- Ties together the two legs of a paddock stand's floor frame and carries part of the load from the left leg to the right.
- Both legs are steel tubes of 32 mm outside diameter and 2 mm wall. They are parallel and level with each other, with centre lines 370 mm apart.
- The part crosses at right angles, on the legs' own centre height.
- The floor is only 7 mm below the legs here, so nothing may hang lower than they do.
- The left leg tries to roll about its length with up to 70 Nm (estimate).
- The finished frame goes through a powder-coating oven, then lives on wet workshop floors.
- Quantity: 3,000 a year.

A tube of the legs' own 32 mm diameter fills the height available without going below them. The leg's roll reaches it as bending: 70 Nm on 1,331 mm³ is 53 MPa, so S235 with a 2 mm wall is enough, and it welds evenly to legs of the same wall.

The ends are milled to the legs' 16 mm radius, so they sit against them for welding. Two equal tubes would meet in a feather edge at top and bottom if the cope ran to the leg's centre line. Each end therefore stops 6 mm short of it, which makes the part 358 mm long.

Welding closes both ends, so a 4 mm vent in the middle lets hot gas out. It faces down, where water drains and nobody sees it.

The model, in FreeCAD:

```python
"""Cross tube, along X. The legs run along Z, and -Y is down."""

import FreeCAD as App
import Part
from FreeCAD import Vector

TUBE_D = 32
CROSS_WALL = 2
WIDTH = 370  # between the legs' centre lines
COPE_BACK = 6  # a coped end stops short of the other tube's axis, so that it has no feather edge
VENT_D = 4  # underneath
TUBE_R = TUBE_D / 2
CROSS_L = WIDTH - 2 * COPE_BACK

start = Vector(-CROSS_L / 2, 0, 0)
along = Vector(1, 0, 0)
cross = Part.makeCylinder(TUBE_R, CROSS_L, start, along).cut(
    Part.makeCylinder(TUBE_R - CROSS_WALL, CROSS_L, start, along)
)
leg = Part.makeCylinder(TUBE_R, 2 * TUBE_D, Vector(WIDTH / 2, 0, -TUBE_D))
legs = [leg, leg.rotated(Vector(0, 0, 0), Vector(0, 0, 1), 180)]
vent = Part.makeCylinder(
    VENT_D / 2, TUBE_R, Vector(0, -1.5 * TUBE_R, 0), Vector(0, 1, 0)
)

result = cross.cut(legs).cut(vent)
Part.show(result)
```
